Design the piece that holds a hollow plastic antenna mast on the hull and lets its leads through. Measure from the hull's seat, a flat 38.4 mm across.

- Hull: a 16 mm hole through 12.1 mm of wall, with a recess at the top for a 16 x 2 mm O-ring. A 3 mm dowel stands 3.5 mm proud, 14.5 mm aft of the hole's centre.
- Inside the hull: an M16x1.5 nut, 8 mm thick.
- Mast: 58 x 24 mm at its base and 176 mm tall, with a socket in its underside 17.3 mm across and 28.15 mm deep.
- Leads: three coaxes of 1.8 mm and one thin pair. The mast is filled with resin through this piece.

Drag on the mast stays under 5 N. Salt water at 10 bar, proof at 15. Quantity: 40 a year.

This is a hollow bolt with a flange. The lead hole takes much of its core, and the remaining thin wall is threaded and close to sea water, so I turn it from 316 stainless.

The bore is 9 mm, wide enough for four leads with resin round them. At the thread relief, 13.8 mm across, that still leaves a 2.4 mm wall. The stud is 22 mm long, for 12.1 mm of hull and an 8 mm nut. Its first 8 mm are plain at 15.96 mm, so the O-ring seals on a smooth face and the stud centres in the hole.

The 38 mm flange fills the seat and is 4 mm thick, so the dowel doesn't reach its top. A reamed 3.03 mm hole takes the dowel and sets the mast's heading. Above it a 17 mm spigot, 28 mm long, is bonded into the mast with 0.15 mm of glue all round.

The model, in CadQuery:

```python
"""Mast foot."""

import cadquery as cq

LARGE_PORT = 16
PORT_D = 38
FOOT_T = 4
FOOT_SPIGOT_D = 17
FOOT_SPIGOT_L = 28
FOOT_STUD_L = 22
FOOT_PLAIN_L = 8
FOOT_BORE = 9
FOOT_PIN_Y = 14.5
MAST_FOOT_OUT = [(7, -FOOT_STUD_L), (7.98, 1 - FOOT_STUD_L), (7.98, 0), (PORT_D / 2, 0), (PORT_D / 2, FOOT_T - 0.8),
                 (PORT_D / 2 - 0.8, FOOT_T), (FOOT_SPIGOT_D / 2, FOOT_T), (FOOT_SPIGOT_D / 2, FOOT_T + FOOT_SPIGOT_L - 1), (FOOT_SPIGOT_D / 2 - 1, FOOT_T + FOOT_SPIGOT_L)]
FOOT_RELIEF = (6.9, -FOOT_PLAIN_L - 3.15, -FOOT_PLAIN_L)
PIN_D = 3


def straight(r, start, end):
    return [(r, start), (r, end)]


def groove(r, start, end, to_r):
    return cq.Workplane("XY", origin=(0, 0, start)).circle(to_r).circle(r).extrude(end - start)


foot = (
    cq.Workplane("XZ")
    .polyline(MAST_FOOT_OUT + straight(FOOT_BORE / 2, FOOT_T + FOOT_SPIGOT_L, -FOOT_STUD_L))
    .close()
    .revolve(360, (0, 0), (0, 1))
    .cut(groove(*FOOT_RELIEF, LARGE_PORT))
    .cut(cq.Workplane("XY").center(0, FOOT_PIN_Y).circle((PIN_D + 0.03) / 2).extrude(FOOT_T))
)

result = foot
```
